A robot's camera tower needs one upright member that carries everything in it, about 20 kg.

Datum: the centre of its foot, 285 mm above the floor. It ends 1,705 mm higher.
- Foot plate: four M8 screws from below, on 66 × 146 mm. Two more M8 hold covers at the top.
- Cameras and cover brackets screw to the front and rear faces, 160 mm apart, with M3 and M4.
- Shelf-side face, 40 mm from the centre: the long lamp rail, depth sensors and top cover, 44 to 60 mm off the middle; a short rail, 6 mm off. Opposite face, also 40 mm out: a small camera, 26 mm off; a tie to the body, 50 mm off.
- Cables cross through 30 mm grommets 215 mm up.
- A 100 N push can come 1,215 mm up, from any side. Pictures suffer if the tower bends more than 2 mm there.
- 250 a year.

At 250 a year, 430 m of one section pays for an extrusion die, and the die can put metal only where it works. I use 6063-T6 as a hollow 160 × 80 mm box.

The two 80 mm walls are 5 mm thick all over, since cameras and brackets are tapped into them. The 160 mm walls are only 2 mm, thickened to 5 mm in bands for the sensors, long lamp rail and top cover; the short rail and tie take rivet nuts. Five millimetres give an M4 seven turns, and 2 mm would give fewer than three.

Round ports at M8 core size run up the four corners. They are tapped 16 mm deep at the foot, and the inner two at the top as well, so no flange is welded on.

Across its thin side the section has at least 1.3 million mm⁴, so the 100 N push bends it less than 0.7 mm. The side holes are drilled after cutting to length.

The model, in CadQuery:

```python
"""Spine. The origin is on the floor in the robot's middle plane: the centre of the foot is at (-168, 0, 285), +y is forward and -x faces the shelf."""

import math
import cadquery as cq


def grid(xs, ys):
    return [(x, y) for x in xs for y in ys]


def pair(size):
    return (-size, size)


def sin(degrees):
    return math.sin(math.radians(degrees))


def cos(degrees):
    return math.cos(math.radians(degrees))


HEIGHT = 2000
WALL = 3  # all covers
RING_Z = 270
TOWER_OUT = -282
PLUG_Z = 1333
SIDE_CAMERA_Z = 1838
LAMP_Y, LAMP_Z, LAMP_PITCH, STRIP_LAMPS, STRIPS = 47, 318, 63, 7, 3
CLUSTER_Y = (60, -6)
DEPTH_Y = -52
DEPTH_Z = [344 + 310 * k for k in range(6)]
CAMERAS = [(128, -15), (250, 0), *[(411 + 165 * k, 0) for k in range(8)], (1652, 8), (1719, 14), (1786, 20), (1853, 26), (1940, 32)]
STRIP_Z = [LAMP_Z + (STRIP_LAMPS * k + STRIP_LAMPS // 2) * LAMP_PITCH for k in range(STRIPS)]
STRIP_CLEARS = [(0, v * LAMP_PITCH) for v in (-2.5, 1.5)]
CLUSTER_CLEARS = [(LAMP_Y, 1904), (CLUSTER_Y[1], 1735), (CLUSTER_Y[1], 1904)]
SPINE_X, SPINE_HALF, SPINE_T, SPINE_TOP, FOOT_T = (-208, -128), 80, 2, 1990, 15
SPINE_RIB, OUTER_RIB, INNER_RIB = 5, (39, 70), (21, 31)  # the short walls and these bands of y are thick enough to tap
SPINE_Z = RING_Z + FOOT_T
SPINE_PORTS = grid((SPINE_X[0] + 7, SPINE_X[1] - 7), pair(SPINE_HALF - 7))
UPPER_Z = 640
TIE_SCREWS, TIE_Z = [(SPINE_X[1] + 24, y) for y in pair(50)], UPPER_Z + 26
RIVET_NUTS = {4: (6.1, 9, 5.5, 10), 5: (7, 10, 6.5, 12)}
CROSS_Z, GROMMET = 500, (30, 24, 37, 2.2, SPINE_T)  # hole, bore, flange, its thickness, panel
FACE_LEVELS = (330, 680, 820, 1155, 1485)
CAP_SCREW_Z = HEIGHT - WALL - 17
FACE_BRACKET_HOLES = (-202, -188, -174)
STAY_LEVELS = (955, 1450, 1858)
STAY_X = -148
FACE_BRACKET_SCREWS = FACE_BRACKET_HOLES[1:]
CAP_SCREWS = grid(pair(50), [CAP_SCREW_Z])
CAMERA_SCREWS = (120, 134)


def drills(plane, points, diameter, depth):
    """Drills that enter a plane at its points, against its normal."""
    return cq.Workplane(plane).pushPoints(points).circle(diameter / 2).extrude(-depth)


def at_z(z):
    return cq.Plane(origin=(0, 0, z), xDir=(1, 0, 0), normal=(0, 0, 1))


TOP_PORTS = SPINE_PORTS[2:]
SIDE_HOOD_SCREWS = [(y, SIDE_CAMERA_Z + 10) for y in pair(sum(INNER_RIB) / 2)]


def camera_screws(z, tilt):
    return [(TOWER_OUT + u * cos(tilt), z - u * sin(tilt)) for u in CAMERA_SCREWS]


SPINE_THREAD = 16
TOF_FOOT_Z, LOW_TOF_FOOT_Z, DEPTH_FOOT = 1936, 1870, 62
TOF_FOOT_SCREWS = (-187, -174)
RAIL_SCREWS, CLUSTER_RAIL_SCREWS = [(LAMP_Y, z + v) for z in STRIP_Z for _, v in STRIP_CLEARS] + CLUSTER_CLEARS[:1], CLUSTER_CLEARS[1:]


def bars(points, width, depth, radius=0):
    """Upright bars over the full height of the spine, with rounded corners."""
    bar = cq.Workplane(at_z(SPINE_Z)).pushPoints(points).rect(width, depth).extrude(SPINE_TOP - SPINE_Z)
    return bar.edges("|Z").fillet(radius) if radius else bar


def spine_profile():
    middle, width = [(sum(SPINE_X) / 2, 0)], SPINE_X[1] - SPINE_X[0]
    void = bars(middle, width - 2 * SPINE_T, 2 * (SPINE_HALF - SPINE_RIB))
    for x, band in ((SPINE_X[0] + SPINE_RIB / 2, OUTER_RIB), (SPINE_X[1] - SPINE_RIB / 2, INNER_RIB)):
        void = void.cut(bars(grid([x], pair(sum(band) / 2)), SPINE_RIB, band[1] - band[0], 1.5))
    void = void.cut(bars(SPINE_PORTS, 14, 14, 4))
    # screw ports at the core size of M8
    ports = drills(at_z(SPINE_TOP), SPINE_PORTS, 2 * 3.4, SPINE_TOP - SPINE_Z)
    return bars(middle, width, 2 * SPINE_HALF, 4).cut(void).cut(ports)


def spine_holes():
    """(plane, points, diameter) for each face; 3 and 4 are tapped."""
    rear = cq.Plane(origin=(0, -SPINE_HALF, 0), xDir=(1, 0, 0), normal=(0, -1, 0))
    front = cq.Plane(origin=(0, SPINE_HALF, 0), xDir=(-1, 0, 0), normal=(0, 1, 0))
    inner = cq.Plane(origin=(SPINE_X[1], 0, 0), xDir=(0, 1, 0), normal=(1, 0, 0))
    outer = cq.Plane(origin=(SPINE_X[0], 0, 0), xDir=(0, -1, 0), normal=(-1, 0, 0))
    flipped = lambda points: [(-u, v) for u, v in points]
    both = grid(FACE_BRACKET_SCREWS, FACE_LEVELS) + grid(PLUG_BRACKET_SCREWS, [PLUG_Z]) + grid([STAY_X], STAY_LEVELS)
    return [
        (rear, both, 4), (front, flipped(both), 4),
        (rear, [p for camera in CAMERAS[2:] for p in camera_screws(*camera)] + grid(TOF_FOOT_SCREWS, [TOF_FOOT_Z]), 3),
        (front, flipped(grid(TOF_FOOT_SCREWS, (TOF_FOOT_Z, LOW_TOF_FOOT_Z))), 3),
        (outer, flipped(RAIL_SCREWS + CAP_SCREWS), 4), (outer, flipped(CLUSTER_RAIL_SCREWS), RIVET_NUTS[4][0]),
        (outer, flipped([(DEPTH_Y + s, z + DEPTH_FOOT) for z in DEPTH_Z for s in pair(8)]), 3),
        (outer, [(0, CROSS_Z)], GROMMET[0]), (inner, [(0, CROSS_Z)], GROMMET[0]),
        (inner, [(y, TIE_Z) for _, y in TIE_SCREWS], RIVET_NUTS[5][0]), (inner, SIDE_HOOD_SCREWS, 3), (inner, [(0, SIDE_CAMERA_Z + 15)], 24),
    ]


PLUG_BRACKET_SCREWS = (-174, -162)

spine = (
    spine_profile()
    .cut(drills(at_z(SPINE_Z + SPINE_THREAD), SPINE_PORTS, 8, SPINE_THREAD))
    .cut(drills(at_z(SPINE_TOP), TOP_PORTS, 8, SPINE_THREAD))
)
for plane, points, diameter in spine_holes():
    spine = spine.cut(drills(plane, points, diameter, SPINE_RIB + 1))

result = spine
```
